This valve body sits on a pump and holds two equal spools, 6 mm by 52, that steer oil to the pump's control piston. From its front end, the pad below has outlet oil at 17 mm, the control line at 28 and the drain at 47, all on the centreline, with face O-rings in 8.2 mm seats. The pad ends at 77 mm, so that nothing stands close under the spring housings' hexagons. M6 x 30 screws stand at 13 and 46, 16.5 to each side. From its front each spool has grooves at 4.5 to 17, 21 to 32.5 and 35.5 to 41 mm; it meters at 20. The lower spool starts at 8 mm, and its middle groove must receive what the upper one meters. Spring housings screw in behind, M22 x 1 with a 28 mm hexagon below, M14 x 1 with 18 mm above; each must turn past the other. M10 x 1 threads take two front plugs and the load signal, beside the upper spring. An expander plug, 6 mm by 6, closes any drilling that has no port in the pad. Two restrictors, 4 mm by 4, bleed the load signal and the passage between the spools to the drain. Pressure is 250 bar; 6,000 bodies a year.

The body is ductile iron, sand-cast solid, because every passage can be a straight drilling. Its two spool bores are reamed and honed, for 0.015 mm of play.

The hexagons' corners need 16.2 + 10.4 = 26.6 mm between the axes, so these lie 27.5 apart, at 16 and 43.5 mm above the pad. More than 8 mm of iron then remains between the two threaded chambers.

The upper spool sits 10 mm further back than the lower. One upright drilling at 38 mm thus meets the lower spool's middle groove and the upper one's metering edge; with the spools level it could not. The outlet drilling leans back by 11°, so that it too reaches the first groove of both. The drain is one upright hole.

Screw heads rest 21 mm above the pad, which leaves 9 mm of thread in the pump. Two small reamed seats take restrictors.

The part in FreeCAD (millimetres):

```python
"""Compensator body."""

import FreeCAD as App
import Part
from FreeCAD import Vector
import math

LEAD_IN = 30  # degrees, before an O-ring's seat
EXPANDER_D = 6
EXPANDER_L = 6
ORIFICE_D = 4
FACE_SEAT = ("spot", 8.2, 1.15)
VALVE_L = 87
VALVE_STEP = 10
LUG_Z = 21
CUTOFF_Z, SENSE_Z, SIGNAL_PORT, SIGNAL_BOSS_R = 16, 43.5, (67, -20, 40), 9
PROW_X, VALVE_ROW = 10.5, 14  # the first section of the body, and the step to the next
VALVE_BODY = [(10, 10.5, 40), (10.2, 11, 44), (10.4, 12.8, 40), (10.6, 15, 28),  # radii: upper barrel, lower barrel, hollow between
              (10.8, 15.5, 24), (11, 15.5, 24), (11.2, 15.5, 24)]
NOSE = [(-4, 7.5, 7.6), (4, 7.8, 8.6), (12, 8.2, 12.5), (20, 8.2, 15)]  # x, half width, half height
VALVE_SOLE = [(2.5, 0), (6.8, 10), (7.2, 22.5), (17, 22.5), (24, 16), (35, 16), (42, 22.5), (52, 22.5), (54, 0)]
LUG_R, LUG_EDGE, LUG_CROWN, PROW_R, END_BOSS_R, VALVE_BOSS = 6, 4, 350, 5, 8.8, (66, -15.5, 13, 5)
VALVE_SCREWS = [(x, y) for x in (13, 46) for y in (-16.5, 16.5)]
P_X, A_X, LINK_X, T_X, P_TILT, BLEED_TILT, VENT_Z = 17, 28, 38, 47, 11, 20, 8
SPOOL_D = 6
BLEED_AT = Vector(64, 0, 35.2)
BLEED_WAY = Vector(-math.cos(math.radians(BLEED_TILT)), 0, -math.sin(math.radians(BLEED_TILT)))
CUTOFF = dict(x=0, z=CUTOFF_Z, thread=(22, 1, 13.5, 1.5), floor=55)
SENSE = dict(x=VALVE_STEP, z=SENSE_Z, thread=(14, 1, 11.5, 1.5), floor=64)


def gland(d, pitch, length, cord):
    """Neck diameter, seat diameter and length of the O-ring's room behind a thread: 20 % squeeze."""
    return d - 2 * pitch, d - 2 * pitch + 1.6 * cord, cord + pitch


def port(thread, depth):
    """The steps of a tapped port with an O-ring seat."""
    (d, pitch, length, cord), (_, seat, room) = thread, gland(*thread)
    return [("spot", d - pitch, depth), ("spot", seat, room), ("chamfer", seat + cord / 2, 2), ("tap", d, length + 1.6 * pitch, pitch)]


def reamed(d, length, first="drill", last="ream"):
    return [(first, round(d - (0.2 if d < 13 else 0.5), 1), length + 1), (last, d, length)]


GAUGE_PORT = [("spot", 9, 11.2), ("tap", 10, 9.6, 1)]  # ISO 9974-1 M10 x 1
EXPANDER = reamed(EXPANDER_D, EXPANDER_L, first="spot")
VALVE_HOLES = {
    "screw holes": ([(*p, 0) for p in VALVE_SCREWS], (0, 0, 1), [("drill", 6.6, LUG_Z + 3)]),
    "screw seats": ([(*p, LUG_Z) for p in VALVE_SCREWS], (0, 0, -1), [("face", 11.6, 33)]),
    "O-ring seats": ([(x, 0, 0) for x in (P_X, A_X, T_X)], (0, 0, 1), [FACE_SEAT]),
    "control port": ([(A_X, 0, 0)], (0, 0, 1), [("drill", 4, CUTOFF_Z + 4)]),
    "link": ([(LINK_X, 0, 0)], (0, 0, 1), [("drill", 4, SENSE_Z + 4), *EXPANDER]),
    "tank port": ([(T_X, 0, 0)], (0, 0, 1), [("drill", 4, SENSE_Z)]),
    "feed port": ([(P_X, 0, 0)], (math.sin(math.radians(P_TILT)), 0, math.cos(math.radians(P_TILT))), [("drill", 4, SENSE_Z + 1)]),
    "cut-off chamber": ([(VALVE_L, 0, CUTOFF_Z)], (-1, 0, 0), port(CUTOFF["thread"], VALVE_L - CUTOFF["floor"])),
    "sensing chamber": ([(VALVE_L, 0, SENSE_Z)], (-1, 0, 0), port(SENSE["thread"], VALVE_L - SENSE["floor"])),
    "vent": ([(CUTOFF["floor"], 0, VENT_Z)], (-1, 0, 0), reamed(ORIFICE_D, CUTOFF["floor"] - LINK_X - 1)),
    "bleed": ([BLEED_AT - BLEED_WAY * 10], BLEED_WAY, reamed(ORIFICE_D, 27, first="spot")),
    "cut-off bore": ([(CUTOFF["x"], 0, CUTOFF_Z)], (1, 0, 0), [*GAUGE_PORT, *reamed(SPOOL_D, 56, last="hone")]),
    "sensing bore": ([(SENSE["x"], 0, SENSE_Z)], (1, 0, 0), [("face", 19, 5), *GAUGE_PORT, *reamed(SPOOL_D, 56, last="hone")]),
    "signal port": ([SIGNAL_PORT], (0, 1, 0), [("face", 21, 4), *GAUGE_PORT, ("drill", 4, 16)]),
}


def drillings(holes):
    """What a table of holes takes away."""
    cuts = []
    for mouths, way, steps in holes.values():
        way = Vector(way)
        for mouth in mouths:
            for kind, d, depth, *_ in steps:
                start, end = (-depth, 0) if kind == "face" else (-1.5, depth)
                base = Vector(mouth) + way * start
                if kind == "chamfer":
                    r1, r2 = (d / 2 - z * math.tan(math.radians(LEAD_IN)) for z in (start, end))
                    cuts.append(Part.makeCone(r1, r2, end - start, base, way))
                else:
                    cuts.append(Part.makeCylinder(d / 2, end - start, base, way))
    return cuts


def rounded(points, radius):
    """A closed polygon's face, with every corner rounded."""
    corners = []
    for i, p in enumerate(points):
        u = (points[i - 1] - p).normalize()
        v = (points[(i + 1) % len(points)] - p).normalize()
        half = u.getAngle(v) / 2
        reach = radius / math.tan(half)
        crown = (u + v).normalize() * (radius / math.sin(half) - radius)
        corners.append((p + u * reach, p + crown, p + v * reach))
    edges = []
    for i, corner in enumerate(corners):
        edges.append(Part.Arc(*corner).toShape())
        edges.append(Part.LineSegment(corner[2], corners[(i + 1) % len(corners)][0]).toShape())
    return Part.Face(Part.Wire(edges))


def blended(body, boss, radius):
    """A body and a boss, with a fillet where they meet."""
    whole = body.fuse(boss).removeSplitter()
    meeting = []
    for e in whole.Edges:
        middle = Part.Vertex(e.valueAt((e.FirstParameter + e.LastParameter) / 2))
        if all(middle.distToShape(s)[0] < 0.01 for s in (boss, body)):
            meeting.append(e)
    return whole.makeFillet(radius, meeting)


def side_boss(x, y, z, r):
    boss = Part.makeCone(r + 2, r, 2 - y, Vector(x, 0, z), Vector(0, -1, 0))
    return boss.makeFillet(3, [min(boss.Edges, key=lambda e: e.CenterOfMass.y)])


def twin_barrels(x, upper, lower, hollow):
    """The section round both spools, with a hollow on each side that touches both rounds."""
    gap, reach = SENSE_Z - CUTOFF_Z, lower + hollow
    rise = (gap ** 2 + reach ** 2 - (upper + hollow) ** 2) / (2 * gap)
    centres = {side: Vector(x, side * math.sqrt(reach ** 2 - rise ** 2), CUTOFF_Z + rise) for side in (-1, 1)}
    near, far = ([centre + (Vector(x, 0, z) - centre).normalize() * hollow for z in (CUTOFF_Z, CUTOFF_Z + gap / 2, SENSE_Z)[::side]]
                 for side, centre in centres.items())
    runs = [near, [near[2], Vector(x, 0, CUTOFF_Z - lower), far[0]], far, [far[2], Vector(x, 0, SENSE_Z + upper), near[0]]]
    return Part.Wire([Part.Arc(*run).toShape() for run in runs])


def valve_casting():
    """The compensator's outside as cast, parted at y = 0."""
    sections = [twin_barrels(PROW_X + k * VALVE_ROW, *row) for k, row in enumerate(VALVE_BODY)]
    barrels = Part.makeLoft(sections, True, False, False, 8)
    prow = min(barrels.Faces, key=lambda f: f.CenterOfMass.x)
    barrels = barrels.makeFillet(PROW_R, prow.Edges)

    ellipses = []
    for x, w, h in NOSE:
        centre = Vector(x, 0, CUTOFF_Z + h - w)
        ellipse = Part.Ellipse(centre - Vector(0, 0, h), centre + Vector(0, w, 0), centre)
        ellipses.append(Part.Wire([ellipse.toShape()]))
    nose = Part.makeLoft(ellipses, True, False, False, 8)

    outline = VALVE_SOLE + [(x, -y) for x, y in VALVE_SOLE[-2:0:-1]]
    plan = rounded([Vector(x, y, LUG_Z + 3) for x, y in outline], LUG_R)
    crown = Part.makeCylinder(LUG_CROWN, VALVE_L)  # crowned, for draft
    crown.Placement = App.Placement(Vector(0, 0, LUG_Z + 2 - LUG_CROWN), App.Rotation(Vector(0, 1, 0), 90))
    sole = plan.extrude(Vector(0, 0, -30)).common(crown)
    top = max(sole.Faces, key=lambda f: f.CenterOfMass.z)
    sole = sole.makeFillet(LUG_EDGE, top.Edges)

    body = barrels
    for boss, radius in ((side_boss(*SIGNAL_PORT, SIGNAL_BOSS_R), 3), (side_boss(*VALVE_BOSS), 2), (nose, 4), (sole, 3)):
        body = blended(body, boss, radius)
    end_boss = Part.makeCylinder(END_BOSS_R, 8, Vector(VALVE_STEP - 2, 0, SENSE_Z), Vector(1, 0, 0))
    return body.fuse(end_boss).removeSplitter()


body = valve_casting().common(Part.makeBox(VALVE_L, 60, 60, Vector(0, -30, 0)))
body = body.cut(drillings(VALVE_HOLES)).removeSplitter()

result = body
Part.show(result)
```
